- Keeps a drone's folding leg straight; opened by hand.
- Datum: the leg's folding plane; y outward along the skid, z up the leg.
- It swings on an 8 mm shoulder screw at y 124, z 92, in a plane beside the upper leg. The shoulder leaves 9 mm for latch and spring washer.
- It must hold the lower leg's ear, which ends at y 126.5 and whose underside lies at z −14.
- A sprung 3.5 mm ball stands 1 mm out of that underside at y 118, and can be pressed in flush.
- To open, it turns about 190° outward and up, until it rests on the leg tube (28 mm across, axis at y 80).
- Load: 730 N pull when someone pushes the skid inward with 200 N. Landing loads bypass it.
- Dirt and rain. 240 a year.

The pull should neither open the latch nor bend it much. The hook therefore bears under the ear almost straight below the pivot, and the spine runs close outside the ear with 0.1 mm of clearance.

The spine is 11.4 mm wide and 8.4 mm thick. A relief of 2.2 mm radius clears the ear's sharp edge and leaves 9.2 mm. There, 730 N acting 9.4 mm off centre gives about 70 MPa with the direct pull, which 7075 carries easily.

The hook's tip falls away by 2 mm as a ramp, so the latch draws itself under the ear. A notch 0.6 mm deep takes the ball and clicks. The hook's seat lies at z −14.2, 0.2 mm under the ear. At z −14 it would have no play: the seat and the ear's underside would both lie 106 mm below the pivot, and the seat rises 0.03 mm as it swings past the ear's edge. With errors of 0.05 mm each in the pivot's height, the ear and the latch, it could be 0.18 mm too tight to shut by hand. The notch's floor lies at z −14.8, where the ball still presses on it, and the skid has about 1.5 mm of play. The profile is flat, so it is milled from plate in one outline, with a reamed 8.05 mm bore. At 8.4 mm it leaves the spring washer 0.6 mm.

CAD program (OpenSCAD, mm):

```openscad
// Leg latch. Drawn flat: x along the skid, y up the leg. Its hook bears under the lower leg's ear, straight below the pivot and close to the spine, so that the leg's pull does not turn it and bends it little.

$fn = 96;

PIN = 8;
BAR = 14;
LATCH_PIVOT = [124, 92];
LATCH_THICK = 8.4;
LATCH_BAR = 8;
LATCH_OUT = 138;
LATCH_EAR = 126.5;
LATCH_RAMP = [115.5, 112, 2];  // from, to, drop
LATCH_PLAY = 0.2;  // between the ear's underside and the hook's seat, so that the latch swings shut
DETENT_AT = [12, 118];
DETENT_NOTCH = [2.2, 0.8];  // radius, depth under the ear
LATCH_BORE = PIN + 0.05;  // diameter, reamed

at = LATCH_PIVOT[0];
high = LATCH_PIVOT[1];
inner = LATCH_EAR + 0.1;
seat = -BAR - LATCH_PLAY;
ramp = LATCH_RAMP[0];
tip = LATCH_RAMP[1];
drop = LATCH_RAMP[2];
notch = DETENT_NOTCH[0];
deep = DETENT_NOTCH[1];
eps = 0.01;

function unit(v) = v / norm(v);
function xy(c) = [c[0], c[1]];

// The points of one corner: itself, or an arc tangent to both its sides.
function corner(before, here, after, radius) =
    radius == 0 ? [here] :
    let (
        back = unit(before - here),
        on = unit(after - here),
        half = acos(max(-1, min(1, back * on))) / 2,
        centre = here + unit(back + on) * radius / sin(half),
        start = here + back * radius / tan(half) - centre,
        first = atan2(start[1], start[0]),
        sweep = (180 - 2 * half) * sign(cross(-back, on)),
        steps = ceil($fn * abs(sweep) / 360)
    )
    [for (i = [0 : steps]) centre + radius * [cos(first + sweep * i / steps), sin(first + sweep * i / steps)]];

// A face through corners [x, y], or [x, y, radius] where they are rounded.
module outline(corners) {
    n = len(corners);
    polygon([
        for (k = [0 : n - 1])
            each corner(xy(corners[(k + n - 1) % n]), xy(corners[k]), xy(corners[(k + 1) % n]),
                        len(corners[k]) > 2 ? corners[k][2] : 0)
    ]);
}

// Round holes, to be cut from a sketch.
module pierce(d, places) {
    for (place = places)
        translate(place) circle(d = d);
}

module latch() {
    difference() {
        linear_extrude(LATCH_THICK)
            difference() {
                outline([
                    [at - LATCH_BAR, high + LATCH_BAR, LATCH_BAR],
                    [at - LATCH_BAR, high - LATCH_BAR, LATCH_BAR],
                    [inner, high - LATCH_BAR, notch],
                    [inner, seat],
                    [ramp, seat],
                    [tip, seat - drop, 1],
                    [tip, -BAR - LATCH_BAR - 1, 3],
                    [LATCH_OUT, -BAR - LATCH_BAR - 1, 4],
                    [LATCH_OUT, high + LATCH_BAR, 4]
                ]);
                pierce(2 * notch, [[inner, -BAR], [DETENT_AT[1], notch - deep - BAR]]);  // clears the ear's edge; takes the ball
            }
        translate([at, high, -eps])
            cylinder(d = LATCH_BORE, h = LATCH_THICK + 2 * eps);
    }
}

latch();
```
